- Carries a catapult hook under a drone's right wing and spreads its pull into the wing's skins.
- Positions in mm ahead of the trailing edge and from the chord plane.
- The hook is a steel plate 1.9 thick, held by two M3 bolts at 317.5 and 304.5, both 23.5 below. Its top edge is 17 below; a tongue from 303 to 319 rises to 11 below.
- Worst pull: 190 N at 350 ahead and 31 below, forward, 21.7 degrees down and up to 4.7 degrees toward the drone's middle.
- Inner faces of the skins: 17.5 above and 11 below at 330 ahead, 23.6 above and 13.4 below at 270.
- The lower skin has an opening 10.6 wide, from 298 to 324.
- The foam pocket is 20.2 wide, from 270 to 330.
- A camera lead crosses at 290, between 5 below and the lower skin, in a way 9 wide.
- Outdoors, wet grass. 300 needed each year.

Foam can't hold bolts, so the pull has to reach the skins. The foot is an I-shaped block, 20 by 60 mm, with 1.2 mm flanges that follow both skins and a 3 mm web between. Those curved faces and side pockets suit powder printing in PA12.

Below the skin a fork 9 mm wide takes the hook in a 2.1 mm slit with a small lead-in. The pull's moment about the bolts is about 1,420 N mm, so the worse bolt carries some 169 N. On two cheeks of 3.45 mm that is 169 / (2 × 3.45 × 3) = 8 MPa, low for nylon. The pull also leans inboard, by 190 × sin 4.7° = 16 N. Over the fork's length of 24 mm that presses one cheek's front end with 16 × 51 / 24 = 34 N. Even at the cheek's lower edge, 18 mm below the top of the tongue's slot, and with only half the cheek's length at work, that bends it to 34 × 18 / (12 × 3.45² / 6) = 26 MPa, against some 45 for printed nylon.

A notch 9 mm wide lets the camera lead pass under the web. After notch and fork, about 730 mm² of the lower flange stays bonded: 177 N forward gives 0.24 MPa.

CAD program (CadQuery, mm):

```python
"""Right hook foot."""

import math
import cadquery as cq

PLAY = 0.2
GLUE = 0.1
M3_CLEAR = 3.4
SKIN = 0.5
EDGE, RAMP = 0.25, 0.06
UPPER = [(0, 0), (0.006, 0.011), (0.025, 0.024), (0.06, 0.037), (0.12, 0.051), (0.2, 0.061), (0.3, 0.064), (0.45, 0.056), (0.6, 0.038), (0.73, 0.02), (0.84, 0.16 * RAMP)]
LOWER = [(0, 0), (0.006, 0.009), (0.025, 0.018), (0.06, 0.025), (0.12, 0.031), (0.2, 0.035), (0.3, 0.036), (0.42, 0.0335), (0.55, 0.45 * RAMP)]
CENTRE, CHORD, TIP_START = 130, 371, 590
PANEL = [(CENTRE, CHORD), (153, 369.5), (176, 364.5), (222, 350.5), (291, 324.5), (429, 268.5), (TIP_START, 200.5)]  # x, chord
SWEEP, STATIONS = 23, 20
CORE_CORNER = 4.2
LEAD_WAY = 9
LEAD_FLOOR = -5
CAMERA_LEAD_Y = -290
FOOT_WIDE = 20
FOOT_LAND = 4
FOOT_WALL = 1.2
FORK = 9
HOOK_X = 165
HOOK_THICK = 1.9
HOOK_Z = (-29, -17)
HOOK_BOLTS = [(-317.5, -23.5), (-304.5, -23.5)]
HOOK_FOOT, HOOK_FORK, HOOK_WEB, HOOK_TONGUE, HOOK_TOP, HOOK_LEAD_IN = (-330, -270), (-323, -299), 3, (-319, -303), -11, 0.6


def foil(x, nose, side, inset):
    """Half a section at x, above (side 1) or below the chord plane, inset from the outer face."""
    shares, chord, out = UPPER if side > 0 else LOWER, nose - 2 * SKIN, SKIN - inset
    points = [cq.Vector(x, SKIN - nose + s * chord, side * (h * chord + EDGE * min(1, 8 * s))) for s, h in shares]
    steps, rise, aft = [math.sqrt(s) for s, _ in shares], cq.Vector(0, 0, side), cq.Vector(0, 1, -side * RAMP).normalized()
    ways = [rise, *((b - a).normalized() + (c - b).normalized() for a, b, c in zip(points, points[1:], points[2:])), aft]
    points = [p + cq.Vector(0, -w.z, w.y).normalized() * (out * side) for p, w in zip(points, ways)]
    tangents = [rise * (points[1].z * side / steps[1]), aft * (2 * steps[-1] * chord)]
    curve = cq.Edge.makeSpline(points, tangents, parameters=steps, scale=False)
    end = -inset
    corners = [points[-1], points[-1] + aft * ((end - points[-1].y) / aft.y), cq.Vector(x, end, 0), points[0]]
    return cq.Wire.assembleEdges([curve, *(cq.Edge.makeLine(a, b) for a, b in zip(corners, corners[1:]))])


def leading_edge():
    """The left panel's leading edge in plan; its parameter runs evenly with x."""
    return cq.Edge.makeSpline(
        [cq.Vector(x, -chord, 0) for x, chord in PANEL],
        [cq.Vector(1, 0, 0), cq.Vector(1, math.tan(math.radians(SWEEP)), 0)],
        parameters=[x for x, _ in PANEL],
        scale=False,
    )


def panel_body(inset):
    edge = leading_edge()
    stations = [edge.positionAt(CENTRE + (TIP_START - CENTRE) * k / STATIONS, mode="parameter") for k in range(STATIONS + 1)]
    upper, lower = (cq.Solid.makeLoft([foil(p.x, -p.y, side, inset) for p in stations]) for side in (1, -1))
    return upper.fuse(lower)


def hook_block(wide, ys, zs):
    """A block along the left launch hook."""
    return cq.Workplane("XY", origin=(HOOK_X, sum(ys) / 2, zs[0])).box(
        wide, ys[1] - ys[0], zs[1] - zs[0], centered=(True, True, False)
    )


(front, back), inset, slit = HOOK_FOOT, SKIN + GLUE, HOOK_THICK + PLAY
bay = (back - front - FOOT_LAND) / 2

foot = hook_block(FOOT_WIDE, HOOK_FOOT, (-30, 30)).edges("|Z").fillet(CORE_CORNER).intersect(panel_body(inset))

pockets = (
    cq.Workplane("XY", origin=(HOOK_X, (front + back) / 2, 0))
    .rarray(FOOT_WIDE, bay, 2, 2)
    .rect(FOOT_WIDE - HOOK_WEB, bay - FOOT_WALL)
    .extrude(30, both=True)
    .intersect(panel_body(inset + FOOT_WALL))
)

fork = hook_block(FORK, HOOK_FORK, (HOOK_Z[0], HOOK_TOP + FOOT_LAND)).edges("|X and <Z").fillet(5)

blade = hook_block(slit, HOOK_FORK, (HOOK_Z[1] - 30, HOOK_Z[1]))
tongue = hook_block(slit, (HOOK_TONGUE[0] - PLAY, HOOK_TONGUE[1] + PLAY), (HOOK_TOP + PLAY - 30, HOOK_TOP + PLAY))

# the lead-in at the slit's mouth
lead_in = (
    cq.Workplane("XZ", origin=(HOOK_X, sum(HOOK_FORK) / 2, HOOK_Z[0]))
    .polygon(4, slit + 2 * HOOK_LEAD_IN)
    .extrude((back - front) / 2, both=True)
)

bolts = (
    cq.Workplane("YZ", origin=(HOOK_X, 0, 0))
    .pushPoints(HOOK_BOLTS)
    .circle(M3_CLEAR / 2)
    .extrude(FOOT_WIDE / 2, both=True)
)

# bridges the wing camera's lead
lead = hook_block(2 * FOOT_WIDE, (CAMERA_LEAD_Y - LEAD_WAY / 2, CAMERA_LEAD_Y + LEAD_WAY / 2), (-20, LEAD_FLOOR))

result = (
    foot.cut(pockets)
    .union(fork)
    .cut(blade)
    .cut(tongue)
    .cut(lead_in)
    .cut(bolts)
    .cut(lead)
    .mirror("YZ")
    .translate((HOOK_X, 0, 0))
)
```
